In an inverted peroxide tank, gas from above the liquid has to reach the vent and burst disc underneath. The pipe for this screws into an M10 × 1 hole, 9.5 mm deep, in the floor of a 16 mm bore. Liquid leaves the tank down the same bore, around the pipe, at up to 236 cm³/s. Measured from that floor, the bore is 66 mm long, the liquid stands at 158 mm when full, and the tank's inner top is at 488 mm. The vehicle tilts by 15° and lands hard, so the liquid sloshes. Pressure is 41 bar inside and out. One is made a year, and the tank is aluminium.

I use 6061-T6 tube, the tank's own kind of metal, since peroxide attacks and is spoiled by many others.

The outside is 12 mm. In the 16 mm bore that leaves an 88 mm² ring for the liquid, which then moves at 236/88 = 2.7 m/s. The inside is 6 mm, and as the pressure is the same on both sides, the 3 mm wall is there for the thread and for stiffness.

Above its shoulder the pipe is 243.7 mm long, so it ends about 86 mm over the liquid. It stands on the tank's axis, where a steady tilt hardly moves the surface, so that height is all for slosh.

One end is turned down to an M10 stud 8 mm long, shorter than the hole, so the shoulder seats on the floor. An undercut to 8.6 mm lets the thread run out before the shoulder. PTFE tape seals it.

CAD program (CadQuery, mm):

```python
"""Standpipe. z = 0 is its shoulder, which seats on the gallery's floor."""

import cadquery as cq

BLOCK_H = 180
PLATE_T = 1.5
ARM_D = 25
ARM_Z = BLOCK_H + PLATE_T + ARM_D / 2
ARM_SOCKET_D = 28
HUB_Z = ARM_Z - ARM_SOCKET_D / 2
SEAT_FLOOR = 3
CUSHION_T = 10
CASE_PLAY = 3
BASE_H = 69
LID_H = 58
DECK_T = 0.8
TRAY_Z = HUB_Z + ARM_SOCKET_D
TRAY_TOP = TRAY_Z + PLATE_T
DECK_Z = TRAY_TOP + 2 * CUSHION_T + BASE_H + LID_H + CASE_PLAY
SEAT_Z = DECK_Z + DECK_T
PILOT_L = 11
MANIFOLD_Z = SEAT_Z + SEAT_FLOOR + PILOT_L
GALLERY_FROM = 22
STANDPIPE_D, STANDPIPE_BORE, STANDPIPE_TOP = 12, 6, 640  # it ends 85 over the liquid
STANDPIPE_THREAD = 10
STANDPIPE_STUD = 8
STANDPIPE_RELIEF_D = 8.6
STANDPIPE_RELIEF_L = 1.6
STANDPIPE_L = STANDPIPE_TOP - MANIFOLD_Z - GALLERY_FROM


def half_section(*points):
    """The half section of a round piece, from (diameter, z) pairs."""
    return cq.Workplane("XZ").polyline([(d / 2, z) for d, z in points]).close()


STANDPIPE_STUD_OUTLINE = [(STANDPIPE_THREAD - 1.6, -STANDPIPE_STUD), (STANDPIPE_THREAD, 0.8 - STANDPIPE_STUD), (STANDPIPE_THREAD, -STANDPIPE_RELIEF_L)]

pipe = half_section(
    (STANDPIPE_BORE, -STANDPIPE_STUD), *STANDPIPE_STUD_OUTLINE, (STANDPIPE_RELIEF_D, -STANDPIPE_RELIEF_L), (STANDPIPE_RELIEF_D, 0),
    (STANDPIPE_D, 0), (STANDPIPE_D, STANDPIPE_L), (STANDPIPE_BORE, STANDPIPE_L),
).revolve(360, (0, 0, 0), (0, 1, 0))

result = pipe
```
